A robot servo's gears need a cover that also holds the front ends of their shafts. Measure z from the seam, x and y from the case's centre, in mm.

- At the seam it meets a 44 x 23 case whose spigot is 41.4 x 20.4 and 2.5 high, with ribs to 41.8 x 20.8. The spigot is cut back to 2.1 from the axis of each corner screw.
- Bracket seats at z 14.5, round four 2 mm screws on 40 x 19. Screws enter 6 deep from both ends. Outside 7 mm pads the face may reach z 16.5.
- Output bearing 6 x 10 x 2.5 at x 11.5, rear face at z 12.7, 177 N. The shaft, 6 across, passes out through the front.
- Press-in bushes, 3.54 across before knurling and 2.4 long, at x 0.5 (187 N) and x -8.5 (75 N), from z 12.6 to 15.
- Gears sweep to z 12.3 (12.5 at their ends under the bushes), and to x 20.2 at z 9.7.
- A label 10.6 x 14.4 and 0.15 thick lies sunk in the front face at x -8.7.
- Room dust must be kept out; the bearing is open.
- 20,000 pieces a year.

The bushes end at z 15 and a sealed output bearing, 3 mm wide, at z 15.7. Both lie above the bracket seats at 14.5, so the face between the pads is raised 1.8 mm to z 16.3. That leaves a floor over them.

The piece is moulded in PA6-GF30 with 1.2 mm walls and 0.6 degrees of draft, parted at the seam. The highest load, 187 N on a bush 3.5 mm across and 2.3 deep in its seat, is 23 MPa. Each seat stands in its own boss, tied to the panel by 0.9 mm ribs. Six crush ribs grip the bearing, so the moulded bore needn't match the ring exactly.

An open bearing would need a lip in front of it, and a lip that clears the turning shaft by 0.3 mm still lets room dust pass. So the output shaft's designer is asked to change the bearing to a sealed one, 6 x 10 x 3 (MR106-2RS), which reaches 0.5 mm further forward, and to carry the shaft's 6 mm journal on with it to z 15.7. The seat is 3 mm deep to suit, and the face at z 16.3 keeps its tolerance of 0.2 mm within the limit of 16.5. The seal does the work of a lip: the hole in front of the bearing is 7.6 mm wide right through, and 0.6 mm of floor holds the outer ring. The mould isn't cut until the new bearing is agreed: the open one, 2.5 mm wide, would have 0.5 mm of end room in this seat, and dust would pass through it. One 1.6 mm pilot hole runs right through each corner: the case screw forms its thread from behind and the bracket screw from the front, with 2.5 mm between their tips. The mouth is 0.1 mm a side wider than the spigot, whose ribs take up that play.

CAD program (CadQuery, mm):

```python
"""Front case. The seam lies at z = 12 here, so take 12 off for heights measured from the seam."""

import cadquery as cq

LENGTH, WIDTH, HEIGHT = 44, 23, 26.5
FRONT_SEAM = 12
CORNER_R, EDGE_R, SEAM_BREAK = 1, 0.4, 0.12
DRAFT = 0.6
WALL = 1.2
LEAD_IN = 0.3
SCREW_X, SCREW_Y = 40, 19  # pitch of the corner screws, which also take a body bracket
SCREW_D = 2
PILOT_D = 1.6
SCREW_BOSS_R, ROOM_R = 2, 0.5
PANEL_L, PANEL_W, PANEL_H, PANEL_DRAFT = 39.6, 17.8, 1.8, 8
SCALLOP_R, PANEL_CORNER_R, PANEL_EDGE_R = 4, 0.6, 0.3
LABEL_X, LABEL_L, LABEL_W, LABEL_R = -8.7, 10.6, 14.4, 1
RECESS = 0.2
RECESS_GAP = 0.2
RIB = 0.9
TAPER = 0.05
DECK = 14.5  # top of the gear deck
FRONT_FACE = HEIGHT + PANEL_H


def centre_distance(pinion, wheel):
    return pinion[0] * (pinion[1] + wheel[1]) / 2


# module and teeth of each gear
MOTOR_PINION, WHEEL_1 = (0.3, 10), (0.3, 50)
PINION_3, OUTPUT_WHEEL = (0.4, 13), (0.4, 42)
OUTPUT_X = 11.5
CENTRE_X = OUTPUT_X - centre_distance(PINION_3, OUTPUT_WHEEL)
MOTOR_X = CENTRE_X - centre_distance(MOTOR_PINION, WHEEL_1)  # the pin of gear 2 stands on this axis too
END_PLAY = 0.1
GEAR_GAP = 0.6  # between gears that pass over each other: end play takes 0.25 of it at most, and the rest is for tilt and tolerances
BUSH_D = 3.5
BUSH_L = 2.4
BUSH_PROUD = 0.1
WHEEL_1_W, WHEEL_2_W, WHEEL_3_W, OUTPUT_WHEEL_W = 1, 1.4, 2, 3.2
STUB_PROUD = 0.2  # a pinion's end stands out of its wheel as the thrust face
GEAR_1_Z = DECK + BUSH_PROUD + END_PLAY
WHEEL_1_Z = GEAR_1_Z + STUB_PROUD
WHEEL_2_Z = WHEEL_1_Z + WHEEL_1_W + GEAR_GAP
GEAR_3_Z = WHEEL_2_Z + WHEEL_2_W + GEAR_GAP
WHEEL_3_Z = GEAR_3_Z + OUTPUT_WHEEL_W + GEAR_GAP
TRAIN_TOP = WHEEL_3_Z + WHEEL_3_W + STUB_PROUD
UPPER_BUSH_Z = TRAIN_TOP + END_PLAY + BUSH_L
UPPER_BORE, UPPER_OUTSIDE, UPPER_WIDTH = 6, 10, 3  # MR106-2RS, sealed against dust
RING = 0.4
CRUSH_RIBS, CRUSH_R = 6, 0.25  # ribs grip the rings, and give way before a ring is strained
SEAT_CRUSH = 0.1
SEAT_PLAY = 0.04  # on the diameter, between the ribs
UPPER_Z = TRAIN_TOP + 2 * END_PLAY


def level(z, x=0):
    return cq.Workplane("XY", origin=(x, 0, z))


def case_outline():
    return cq.Sketch().rect(LENGTH, WIDTH).vertices().fillet(CORNER_R)


def room_outline(inset):
    """What lies so far inside the case's faces, cut back round the four screw bosses."""
    radius = SCREW_BOSS_R + inset - WALL
    x, y = SCREW_X / 2 - radius + 0.01, SCREW_Y / 2 - radius + 0.01
    return (
        cq.Sketch()
        .rect(LENGTH - 2 * inset, WIDTH - 2 * inset)
        .rarray(LENGTH, WIDTH, 2, 2)
        .rect(LENGTH - SCREW_X + 2 * radius, WIDTH - SCREW_Y + 2 * radius, mode="s")
        .reset()
        .vertices(cq.selectors.BoxSelector((-x, -y, -1), (x, y, 1)))
        .fillet(radius)
        .reset()
        .vertices(">X or <X or >Y or <Y")
        .fillet(ROOM_R)
    )


def panel_outline(inset=0):
    return (
        cq.Sketch()
        .rect(PANEL_L - 2 * inset, PANEL_W - 2 * inset)
        .rarray(SCREW_X, SCREW_Y, 2, 2)
        .circle(SCALLOP_R + inset, mode="s")
        .reset()
        .vertices()
        .fillet(PANEL_CORNER_R)
    )


def drafted(outline, start, end, rounded, angle=DRAFT):
    """The outline extruded from one level to another, narrowing as it goes; its upper edge is rounded."""
    return (
        level(start)
        .placeSketch(outline)
        .extrude(end - start, taper=angle)
        .faces(">Z")
        .edges()
        .fillet(rounded)
    )


def shell(seam, shoulder):
    """An open box with a raised panel and a label recess: the body of the front case."""
    box = drafted(case_outline(), seam, shoulder, EDGE_R).faces("<Z").edges().chamfer(SEAM_BREAK)
    box = box.union(drafted(panel_outline(), shoulder, shoulder + PANEL_H, PANEL_EDGE_R, PANEL_DRAFT))
    ledge = box.faces("|Z").faces(">Z[-2]").val()
    box = box.newObject(ledge.innerWires()[0].Edges()).fillet(PANEL_EDGE_R)
    label = (
        level(shoulder + PANEL_H, LABEL_X)
        .rect(LABEL_L + 2 * RECESS_GAP, LABEL_W + 2 * RECESS_GAP)
        .extrude(-RECESS)
        .edges("|Z")
        .fillet(LABEL_R + RECESS_GAP)
    )
    return (
        box.cut(label)
        .cut(drafted(room_outline(WALL), seam, shoulder - WALL, PANEL_EDGE_R))
        .cut(drafted(panel_outline(WALL), shoulder - WALL, shoulder - WALL + PANEL_H, PANEL_EDGE_R, PANEL_DRAFT))
    )


def seat(diameter, depth, lead_in=LEAD_IN):
    """The room of a blind seat with its lead-in, from its mouth at z = 0 upward."""
    radius = diameter / 2
    return (
        cq.Workplane("XZ")
        .polyline([(0, 0), (radius + lead_in / 2, 0), (radius, lead_in), (radius, depth), (0, depth)])
        .close()
        .revolve(360, (0, 0, 0), (0, 1, 0))
    )


def ribbed_seat(diameter, depth, crush=SEAT_CRUSH, count=CRUSH_RIBS):
    """The room of an outer ring or a pin, from its mouth at z = 0 upward; the ribs begin behind the lead-in."""
    ribs = (
        level(2 * LEAD_IN)
        .polarArray((diameter - crush) / 2 + CRUSH_R, 0, 360, count)
        .circle(CRUSH_R)
        .extrude(depth)
    )
    return seat(diameter + SEAT_PLAY, depth).cut(ribs)


ceiling = FRONT_FACE - WALL
bosses = [(OUTPUT_X, UPPER_OUTSIDE + 2 * WALL), (CENTRE_X, BUSH_D + 2 * WALL), (MOTOR_X, BUSH_D + 2 * WALL)]
case = shell(FRONT_SEAM, HEIGHT)

# bosses and ribs
for x, d in bosses:
    boss = cq.Solid.makeCone(d / 2, d / 2 + TAPER, ceiling - UPPER_Z, cq.Vector(x, 0, UPPER_Z))
    case = case.union(cq.Workplane(obj=boss))
ribs = (
    level(HEIGHT - WALL)
    .rect(PANEL_L - WALL, RIB)
    .extrude(PANEL_H)
    .pushPoints([(x, 0) for x, _ in bosses])
    .rect(RIB, PANEL_W - WALL)
    .extrude(PANEL_H)
)
case = case.union(ribs)

# seats of the upper bearing and of the two pins' bushes
case = case.cut(ribbed_seat(UPPER_OUTSIDE, UPPER_WIDTH).translate((OUTPUT_X, 0, UPPER_Z)))
# clears the inner ring; the floor round it holds the outer one
case = case.cut(level(UPPER_Z, OUTPUT_X).circle(UPPER_BORE / 2 + 2 * RING).extrude(HEIGHT))
for x in (CENTRE_X, MOTOR_X):
    case = case.cut(seat(BUSH_D, UPPER_BUSH_Z - UPPER_Z).translate((x, 0, UPPER_Z)))

# one pilot hole takes the long screw from behind and the short one from the front
case = (
    case.copyWorkplane(level(HEIGHT))
    .rarray(SCREW_X, SCREW_Y, 2, 2)
    .cskHole(PILOT_D, SCREW_D, 60, depth=(HEIGHT - FRONT_SEAM) / 2)
    .copyWorkplane(cq.Workplane("YX", origin=(0, 0, FRONT_SEAM)))
    .rarray(SCREW_Y, SCREW_X, 2, 2)
    .cskHole(PILOT_D, SCREW_D, 60, depth=(HEIGHT - FRONT_SEAM) / 2)
)

result = case
```
